This piece joins a prosthetic ankle to the leaf spring of its foot. Datum: the seat on the spring, straight below the ankle axis; x runs rearward along the seat, z up.

- Ankle axis: z 14. Two bushes, 16 mm outside and 16 deep, with flanges 22 x 1. The shank's arms stand 37.2 apart and end in a radius of 12.5 round the axis, well behind the damper pin.
- Damper pin: 14 mm, at x -31.3, z 20.7, gripping 39 mm. The damper's eye needs 25.6 between its supports.
- The damper leans 17° to 41° above the seat. At 17° its 12 mm rod clears the ankle axis by 9.7 mm; its 21 mm nose begins 9 mm behind.
- Load along the damper: 8.3 kN, and 12 kN at 17°.
- Spring: two M8 bolts from below, x 68, y ±9.5. A pad 14 x 35 x 2 lies between spring and mount from x -14 to 0.
- Sensors, M2: on top at (35.5, 9.5) and (54.5, -5.5); on the outer side, which is -y, at x -13.5 and 17.5, z 5.5.

Wet and gritty; 800 a year.

At 17° the damper lies close over the ankle bushes, and that shapes the piece. I mill a round-bottomed saddle 22 mm wide, which leaves 0.5 mm beside the nose. It keeps 9.2 mm of radius round the ankle axis, so 1.2 mm of metal still covers the bushes. The moment passes beside it through two 6.5 mm cheeks. These are the parts to watch in fatigue.

7075-T6 is strong and light enough, and all profiles can be cut from the sides and from above. Bare, it would pit in the wet, and pits start fatigue cracks, so the piece is anodised.

The body is 35 mm wide, so that with both flanges it fills 37 of the 37.2 mm. The fork is open by 25.6 mm. Its ears grow to 39 mm over the pin, 6.7 mm each: 12,000 / (2 × 14 × 6.7) = 64 MPa.

The tail is 12 mm thick and gives the M8 bolts 12 mm of thread. A rebate 1.8 mm deep lets the pad stand 0.2 mm proud, so the spring rocks on the pad and not on metal.

The part in build123d (millimetres):

```python
"""Foot mount."""

import math
from build123d import *

CRANK = 32
LEAD_IN = 0.4
ANKLE_BUSH = (14, 16, 17, 22)
EYE_BUSH = (14, 16, 25)
SEAT_SLOPE, AXIS_HEIGHT = 12, 14  # the mount's frame lies on the main spring, under the ankle axis
EAR = (-CRANK * math.cos(math.radians(SEAT_SLOPE)), AXIS_HEIGHT + CRANK * math.sin(math.radians(SEAT_SLOPE)))
MOUNT_W, MOUNT_NOSE, MOUNT_TAIL, MOUNT_T, FORK_GAP, FORK_ROOT, FORK_CORNER = 35, -14, 77, 12, 25.6, -13.8, 5.5
EAR_R, EAR_HUB_R, EAR_W, MOUNT_HUB_R = 12, 11, 39, 14.5
NOSE_PAD_L = 14
NOSE_REBATE = 1.8
MOUNT_OUTLINE = [(MOUNT_NOSE, NOSE_REBATE + 10, 10), (MOUNT_NOSE + NOSE_PAD_L, NOSE_REBATE - 10, -10), (10, 10, 10), (MOUNT_TAIL - 1, 1, 1),
                 (MOUNT_TAIL - 2, MOUNT_T - 2, 2), (30, MOUNT_T + 20, -20), (0, AXIS_HEIGHT, MOUNT_HUB_R), (*EAR, EAR_R)]
SADDLE_SLOPE, SADDLE_W, SADDLE_R = 17, 22, 8
SADDLE_OUTLINE = [(-22, 12.5, 8.5), (-12.6, 12.5, 8.5), (0, 0, -9.2), (12.6, 12.5, 8.5), (18, 12.5, 8.5), (18, 40, 8.5), (-22, 40, 8.5)]
FOOT_BOLT_X = 68
FOOT_BOLT_Y = 9.5
ANGLE_BOARD = ((-16.5, -11.5, 27.5, 6.5), 2.5, [(-13.5, -8.5), (17.5, -8.5)])
INERTIAL_BOARD = ((-13, -9, 13, 13), 2, [(-9.5, 9.5), (9.5, -5.5)])
INERTIAL_BOARD_X = 45
ANGLE_TAP_DEPTH = 5.6
UP = (Align.CENTER, Align.CENTER, Align.MIN)


def half_section(points):
    """Half a section through a round piece, from (diameter, z); a third figure is the radius of an arc from the point before."""
    with BuildSketch(Plane.XZ) as sketch:
        with BuildLine():
            for a, b in zip(points, [*points[1:], points[0]]):
                ends = (a[0] / 2, a[1]), (b[0] / 2, b[1])
                RadiusArc(*ends, b[2]) if len(b) > 2 else Line(*ends)
        make_face()
    return sketch.sketch


def outline(circles, plane=Plane.XY):
    """Arcs of the circles (x, y, radius) and the tangents between them."""
    tangents = []
    for (x0, y0, r0), (x1, y1, r1) in zip(circles, [*circles[1:], circles[0]]):
        turn = math.atan2(y1 - y0, x1 - x0) - math.asin((r1 - r0) / math.hypot(x1 - x0, y1 - y0))
        out = Vector(math.sin(turn), -math.cos(turn))
        tangents.append((Vector(x0, y0) + out * r0, Vector(x1, y1) + out * r1))
    with BuildSketch(plane) as sketch:
        with BuildLine():
            for (a, b), (c, _) in zip(tangents, [*tangents[1:], tangents[0]]):
                Line(a, b)
                if (c - b).length > 1e-6:
                    TangentArc(b, c, tangent=b - a)
        make_face()
    return sketch.sketch


def bore(d, z0, z1, at=(0, 0)):
    with Locations((*at, min(z0, z1))):
        Cylinder(d / 2, abs(z1 - z0), align=UP, mode=Mode.SUBTRACT)


def seat_hole(at, along, d, depth):
    """A reamed or bored hole with a lead-in at its mouth."""
    revolve(Plane(at, z_dir=along) * half_section([(0, 0), (d + 2 * LEAD_IN, 0), (d, LEAD_IN), (d, depth), (0, depth)]), Axis(at, along), mode=Mode.SUBTRACT)


def tapped_hole(at, along, d, pitch, depth):
    """A blind thread, and the core drill's hole and point below it."""
    core, floor = d - pitch, depth + 1.5 * pitch
    section = half_section([(0, 0), (d, 0), (d, depth), (core, depth), (core, floor), (0, floor + 0.3 * core)])
    revolve(Plane(at, z_dir=along) * section, Axis(at, along), mode=Mode.SUBTRACT)


BOARD_TAP_DEPTH = 5
SADDLE = Pos(0, 0, AXIS_HEIGHT) * Rot(0, -SADDLE_SLOPE, 0)


def fork_plan():
    with BuildSketch() as plan:
        with Locations((FORK_ROOT - CRANK, 0)):
            RectangleRounded(2 * CRANK, FORK_GAP, FORK_CORNER)
    return plan.sketch


def ear_hub():
    with BuildSketch(Plane.XZ) as hub:
        with Locations(EAR):
            Circle(EAR_HUB_R)
    return hub.sketch


with BuildPart() as saddle:
    extrude(outline(SADDLE_OUTLINE, Plane.XZ), SADDLE_W / 2, both=True)
    fillet(saddle.edges().filter_by(Axis.Y, reverse=True), SADDLE_R)
with BuildPart() as mount:
    extrude(outline(MOUNT_OUTLINE, Plane.XZ), MOUNT_W / 2, both=True)
    extrude(ear_hub(), EAR_W / 2, both=True)
    extrude(fork_plan(), MOUNT_W, mode=Mode.SUBTRACT)
    add(SADDLE * saddle.part, mode=Mode.SUBTRACT)
    for side in (-1, 1):
        seat_hole((0, side * MOUNT_W / 2, AXIS_HEIGHT), (0, -side, 0), ANKLE_BUSH[1], MOUNT_W / 2)
        seat_hole((EAR[0], side * EAR_W / 2, EAR[1]), (0, -side, 0), EYE_BUSH[0], MOUNT_W / 2)
        bore(8, 0, MOUNT_T, (FOOT_BOLT_X, side * FOOT_BOLT_Y))
    for x, y in INERTIAL_BOARD[2]:
        tapped_hole((INERTIAL_BOARD_X + x, y, MOUNT_T), (0, 0, -1), 2, 0.4, BOARD_TAP_DEPTH)
    for x, z in ANGLE_BOARD[2]:
        tapped_hole((x, -MOUNT_W / 2, AXIS_HEIGHT + z), (0, 1, 0), 2, 0.4, ANGLE_TAP_DEPTH)

result = mount.part
```
